- Keeps a long toothed belt from climbing off the top of a pulley on an upright axis, in a robot's lift drive.
- Pulley: teeth 53 mm across, flat top face, six screw holes for M3 on a 38 mm circle.
- Belt on the pulley: its back runs at radius 28.2.
- A nut's neck, Ø31.97, rises through the middle.
- The belt is endless and is laid on first; this part then comes down over the neck.
- Speed 3,450 rpm, reversing; the belt only brushes it.
- Fixed parts begin at radius 41.
- Quantity: 1,200 a year.

Only a brushing belt touches this, so thin sheet will do: 1 mm galvanised steel, cut by laser. It is tumbled afterwards, because a sharp rim would shave the belt's edge.

The outside is Ø58. That puts the rim at radius 29, 0.8 mm beyond the belt's back, so the whole edge of the belt has something to run against.

The pulley's own six screws hold it, through 3.4 mm holes, and no further fixing is needed. The bore is 32.4 mm, which clears the neck by 0.2 mm all round. The screws place the flange, and a closer bore would only fight them. It can't be much larger either: an M3 head reaches in to radius 16.25, and the bore's edge is at 16.2.

CAD program (CadQuery, mm):

```python
"""Pulley flange. The lift belt is long, so its large pulley has an upper flange too, which goes on after the belt."""

import math
import cadquery as cq

CLEAR = {3: 3.4, 4: 4.5, 5: 5.5, 6: 6.6, 8: 9}
BELT_PITCH = 5
BELT_LAND = 0.57
Z_BELT_SECOND = 34


def pitch_radius(teeth):
    return teeth * BELT_PITCH / (2 * math.pi)


def tip_diameter(teeth):
    return round(2 * (pitch_radius(teeth) - BELT_LAND), 2)


def flange_diameter(teeth):
    return 2 * round(tip_diameter(teeth) / 2 + 2.6)


SCREW_NUT = (46, 32)
SCREW_CIRCLE = 38
TOP_FLANGE_T = 1

result = (
    cq.Workplane("XY")
    .circle(flange_diameter(Z_BELT_SECOND) / 2)
    .circle(SCREW_NUT[1] / 2 + 0.2)
    .extrude(TOP_FLANGE_T)
    .faces(">Z")
    .workplane(origin=(0, 0, TOP_FLANGE_T))
    .polarArray(SCREW_CIRCLE / 2, 0, 360, 6)
    .hole(CLEAR[3])
)
```
